Design the end cap that closes a battery housing at 6000 m, 61 MPa outside and air inside. Each vehicle has two, so 8 a year.

Take the tube's end face as z = 0, with +z into the tube. The tube is 260 outside. Its mouth narrows from 206 to a seal bore of 202 at z = 6, which runs to z = 36. Six M6 threads lie on a 234 circle, one of them at (117, 0).

Through the cap go a power connector, M24 × 1.5, at (0, −62), and a vacuum plug and a relief valve, both 1/2-20 UNF, at (±58, 44). Inside, three M8 rods on a 140 circle, one of them at (0, 70), carry the 35 kg of packs and need 18 mm of thread. A contactor sits on two M5 screws at (±36, 0). A zinc anode needs an M5 thread outside at (0, 116).

The housing is opened for service, in salt air.

The sea presses the cap on with 61 × π × 130² = 3.2 MN. On the contact ring, less its chamfers, that is about 170 MPa, so the joint closes itself and the six M6 screws only hold it at the surface.

Aluminium 7075-T6 is turned, drilled and hard anodised. The anode's seat and thread are masked and stay bare, as the coating insulates and an anode cut off from the metal protects nothing. The flange is 30 thick. A boss of 200 diameter adds 30 more where the ports go through, which with the 34 mm spigot makes 94. The estimate is 150 MPa in the plate and 300 at a port's edge, against a yield of 400; a pressure test must confirm it.

The spigot is 201.9 across. It has two grooves 8.3 wide and 4 deep, each for a 5 mm O-ring, squeezed by a fifth, with a back-up ring on the dry side.

A 3 mm radius eases the step from boss to flange. Rods and contactor have blind threads in the inner face, so they open no path for water.

The part in build123d (millimetres):

```python
"""Battery cap."""

import math
from collections import namedtuple
from build123d import *

UP = (0, 0, 1)
DOWN = (0, 0, -1)
PITCH = {3: 0.5, 4: 0.7, 5: 0.8, 6: 1, 8: 1.25, 10: 1.5, 12: 1.75, 12.7: 1.27, 18: 1.5, 24: 1.5}
CLEAR = {3: 3.4, 4: 4.5, 5: 5.5, 6: 6.6, 8: 9, 12: 13, 18: 19, 20: 21, 24: 25}
Shell = namedtuple("Shell", "thread shank flats nose nose_end plug plug_end")
SIGNAL = Shell(12.7, 13, 22, 15, 35, 21, 58)
POWER = Shell(24, 18, 32, 22, 48, 35, 85)
HOUSING_D = 260
SEAL_BORE = 202
SPIGOT_L = 34
LID_FLANGE = 30
LID_PCD = 234
CAP_BOSS_D, CAP_BOSS = 200, 30  # thickens a flat cap where its ports are
PACK_PCD = 140
ROD_SUNK = 18
Arc = namedtuple("Arc", "d z radius")  # in a turned outline: an arc to this point
Turned = namedtuple("Turned", "outline grooves threads", defaults=((), ()))  # outline: (diameter, z, chamfer) round the half section; grooves: (z, width, diameter)
Bore = namedtuple("Bore", "at along d depth tap tap_depth countersink ream", defaults=(0, 0, 0, 0))


def polar(radius, angle):
    return radius * math.cos(math.radians(angle)), radius * math.sin(math.radians(angle))


def ring_of(count, pcd, first=0):
    return [polar(pcd / 2, first + 360 * k / count) for k in range(count)]


def tapped(at, along, size, length, through=False):
    core = round((size - PITCH[size]) * 20) / 20
    return Bore(at, along, core, length + (4 if through else 2) * PITCH[size] + 0.3 * core, size, length + 2 * PITCH[size] * through)


def corners(outline):
    """A turned outline as (radius, z, arc radius), with its chamfers cut."""
    out = []
    for k, point in enumerate(outline):
        here = Vector(point[0] / 2, point[1])
        if isinstance(point, Arc) or len(point) == 2:
            out.append((here.X, here.Y, getattr(point, "radius", 0)))
            continue
        for other in (outline[k - 1], outline[(k + 1) % len(outline)]):
            cut = here + (Vector(other[0] / 2, other[1]) - here).normalized() * point[2]
            out.append((cut.X, cut.Y, 0))
    return out


def half_section(turned):
    points = corners(turned.outline)
    widest = max(p[0] for p in points)
    with BuildSketch(Plane.XZ) as section:
        with BuildLine():
            for a, b in zip(points, points[1:] + points[:1]):
                RadiusArc(a[:2], b[:2], -b[2]) if b[2] else Line(a[:2], b[:2])
        make_face()
        for z, width, d in turned.grooves:
            with Locations((d / 2, z)):
                Rectangle(widest, width, align=Align.MIN, mode=Mode.SUBTRACT)
    return section.sketch


def drilled(bores):
    """The room that each drill, reamer, tap and countersink leaves."""
    rooms = []
    for bore in bores:
        mouth, full = (bore.tap or bore.ream or bore.d) / 2, bore.depth - 0.3 * bore.d
        side = [(mouth, -1)]
        if bore.countersink:
            side = [(bore.countersink / 2 + 2, -2), (mouth, bore.countersink / 2 - mouth)]
        if bore.tap:
            side += [(mouth, bore.tap_depth), (bore.d / 2, bore.tap_depth)]
        side += [(side[-1][0], full), (0, bore.depth), (0, side[0][1])]
        face = Face(Wire.make_polygon([(r, 0, z) for r, z in side]))
        rooms.append(Plane(bore.at, z_dir=bore.along).location * Solid.revolve(face, 360, Axis.Z))
    return rooms


LID_SCREWS = ring_of(6, LID_PCD)
LID_GROOVES, LID_GROOVE_W, LID_GROOVE_D = (8, 21), 8.3, SEAL_BORE - 8  # for an O-ring of 5 cord, squeezed by a fifth, and a back-up ring on its dry side
LID_ANODE = (0, LID_PCD / 2 - 1)
PACK_RODS = ring_of(3, PACK_PCD, 90)
BATTERY_SOCKET = (0, -62)
ISOLATOR_SCREWS = [(-36, 0), (36, 0)]
BATTERY_PORTS = [(-58, 44), (58, 44)]
CAP_FACE = -LID_FLANGE - CAP_BOSS
CAP_L = SPIGOT_L - CAP_FACE
SPIGOT = [(HOUSING_D, -LID_FLANGE, 1), (HOUSING_D, 0, 0.5), (SEAL_BORE - 0.1, 0), (SEAL_BORE - 0.1, SPIGOT_L, 1.5)]
SPIGOT_GROOVES = [(z, LID_GROOVE_W, LID_GROOVE_D) for z in LID_GROOVES]
CAP = Turned([(0, CAP_FACE), (CAP_BOSS_D, CAP_FACE, 1), (CAP_BOSS_D, -LID_FLANGE - 3), Arc(CAP_BOSS_D + 6, -LID_FLANGE, -3), *SPIGOT, (0, SPIGOT_L)], SPIGOT_GROOVES)
LID_BORES = [*[Bore((x, y, -LID_FLANGE), UP, CLEAR[6], LID_FLANGE + 4) for x, y in LID_SCREWS], tapped((*LID_ANODE, -LID_FLANGE), UP, 5, 10)]


def port(x, y, z, through, shell=SIGNAL):
    """For a bulkhead connector."""
    core = round((shell.thread - PITCH[shell.thread]) * 20) / 20
    return Bore((x, y, z), UP, core, through + 3 + 0.3 * core, shell.thread, shell.shank + 3)


BATTERY_CAP_BORES = [*LID_BORES, port(*BATTERY_SOCKET, CAP_FACE, CAP_L, POWER), *[port(x, y, CAP_FACE, CAP_L) for x, y in BATTERY_PORTS],
                     *[tapped((x, y, SPIGOT_L), DOWN, 8, ROD_SUNK + 2) for x, y in PACK_RODS], *[tapped((x, y, SPIGOT_L), DOWN, 5, 11) for x, y in ISOLATOR_SCREWS]]

with BuildPart() as cap:
    revolve(half_section(CAP), Axis.Z)
    add(drilled(BATTERY_CAP_BORES), mode=Mode.SUBTRACT)

result = cap.part
```
